- Carries one castor of a wheeled cabinet outside the corner of its floor, so that the wheels stand wider than the cabinet.
- Datum: the castor's swivel axis, at the underside of the floor.
- Floor: 6 mm steel plate. Its edge crosses at most 54 mm from the axis, at 45 degrees. It can take holes where this part needs them.
- Castor: M12 x 20 stem; its top plate is 40 mm across and lies 42 mm below the floor's underside. Its wheel trails 34 mm from the swivel axis.
- At the front corners a 14 mm guard bar stands in the part, 22.6 mm from the axis toward the cabinet, and ends 15 mm below the datum.
- The cabinet weighs about 100 kg. Allow 1.5 kN on one wheel, for bumps.
- The same part for all corners: 160 a year.

With the castor turned outward, the wheel pushes up 54 + 34 = 88 mm outside the floor, so the arm levers about the floor's edge: 1.5 kN x 88 mm = 132 N m. I run the arm 180 mm inward and put its screws at 75 and 150 mm. The far one then pulls with only 1.4 kN, which an M6 thread in the 6 mm plate holds.

A 70 mm round boss, 42 mm high, sets the castor's height and has room for an M12 thread 24 mm deep. Beside it, from above, is a 14.5 mm socket, 15 mm deep, for the guard bar.

The arm is 30 mm wide. Its underside rises from 42 mm at the boss to 16 mm at the tip, as the moment falls. At the first counterbore, its weakest section, it bends at about 24 MPa. Deep counterbores leave 10.5 mm under the heads, so M6 x 16 screws fit at both places.

At 160 a year I mill it from 6061 rather than pay for a pattern. It is powder-coated, with threads masked.

The model, in FreeCAD:

```python
"""Outrigger."""

import math

import FreeCAD as App
import Part
from FreeCAD import Vector

UP = Vector(0, 0, 1)
DOWN = Vector(0, 0, -1)
PITCH = {2.5: 0.45, 3: 0.5, 4: 0.7, 5: 0.8, 6: 1, 8: 1.25, 10: 1.5, 12: 1.75, 16: 2}
TAP_DRILL = {2.5: 2.05, 3: 2.5, 4: 3.3, 5: 4.2, 6: 5, 8: 6.8, 10: 8.5, 12: 10.2, 16: 14}
CLEARANCE = {2.5: 2.9, 3: 3.4, 4: 4.5, 5: 5.5, 6: 6.6, 8: 9}
COUNTERBORE = {3: 6, 4: 8, 5: 10, 6: 11, 8: 15}
BOSS_D, BOSS_H, ARM_W, ARM_L, ARM_TIP, ARM_SCREWS, ARM_GRIP = 70, 42, 30, 180, 16, (75, 150), 10.5
GUARD_D = 14
GUARD_SEAT = 22.6
GUARD_DEEP = 15
FILLET_R = 10


def drill(part, d, depth, way, points):
    """Plain holes, from points on a face that looks along way."""
    for p in points:
        part = part.cut(Part.makeCylinder(d / 2, depth, Vector(*p), way * -1))
    return part


def tap(part, m, depth, way, points):
    """Blind tapped holes, drilled three pitches deeper."""
    part = drill(part, m, depth, way, points)
    return drill(part, TAP_DRILL[m], depth + 3 * PITCH[m], way, points)


def counterbore(part, m, thickness, deep, way, points):
    part = drill(part, CLEARANCE[m], thickness, way, points)
    return drill(part, COUNTERBORE[m], deep, way, points)


def outline():
    """The round boss and the straight arm, with fillets where they meet."""
    r, w = BOSS_D / 2, ARM_W / 2
    cy = w + FILLET_R
    cx = math.sqrt((r + FILLET_R) ** 2 - cy ** 2)
    # where the fillet leaves the boss, and the middle of its arc
    tx, ty = cx * r / (r + FILLET_R), cy * r / (r + FILLET_R)
    angle = (math.atan2(cy, cx) + math.pi + 1.5 * math.pi) / 2
    mx, my = cx + FILLET_R * math.cos(angle), cy + FILLET_R * math.sin(angle)
    edges = [
        Part.Arc(Vector(tx, ty, 0), Vector(-r, 0, 0), Vector(tx, -ty, 0)),
        Part.Arc(Vector(tx, -ty, 0), Vector(mx, -my, 0), Vector(cx, -w, 0)),
        Part.LineSegment(Vector(cx, -w, 0), Vector(ARM_L, -w, 0)),
        Part.LineSegment(Vector(ARM_L, -w, 0), Vector(ARM_L, w, 0)),
        Part.LineSegment(Vector(ARM_L, w, 0), Vector(cx, w, 0)),
        Part.Arc(Vector(cx, w, 0), Vector(mx, my, 0), Vector(tx, ty, 0)),
    ]
    return Part.Face(Part.Wire([e.toShape() for e in edges]))


ARM_SLOPE = [(BOSS_D / 2 + 8, -BOSS_H), (ARM_L, -ARM_TIP)]

arm = outline().extrude(Vector(0, 0, -BOSS_H))

corners = [Vector(x, -BOSS_D / 2, z) for x, z in [*ARM_SLOPE, (ARM_L, -BOSS_H)]]
below = Part.Face(Part.makePolygon(corners + corners[:1]))
arm = arm.cut(below.extrude(Vector(0, BOSS_D, 0)))

arm = tap(arm, 12, 24, DOWN, [(0, 0, -BOSS_H)])
arm = counterbore(arm, 6, BOSS_H, BOSS_H - ARM_GRIP, DOWN, [(x, 0, -BOSS_H) for x in ARM_SCREWS])
arm = drill(arm, GUARD_D + 0.5, GUARD_DEEP, UP, [(GUARD_SEAT, 0, 0)])

result = arm
Part.show(result)
```
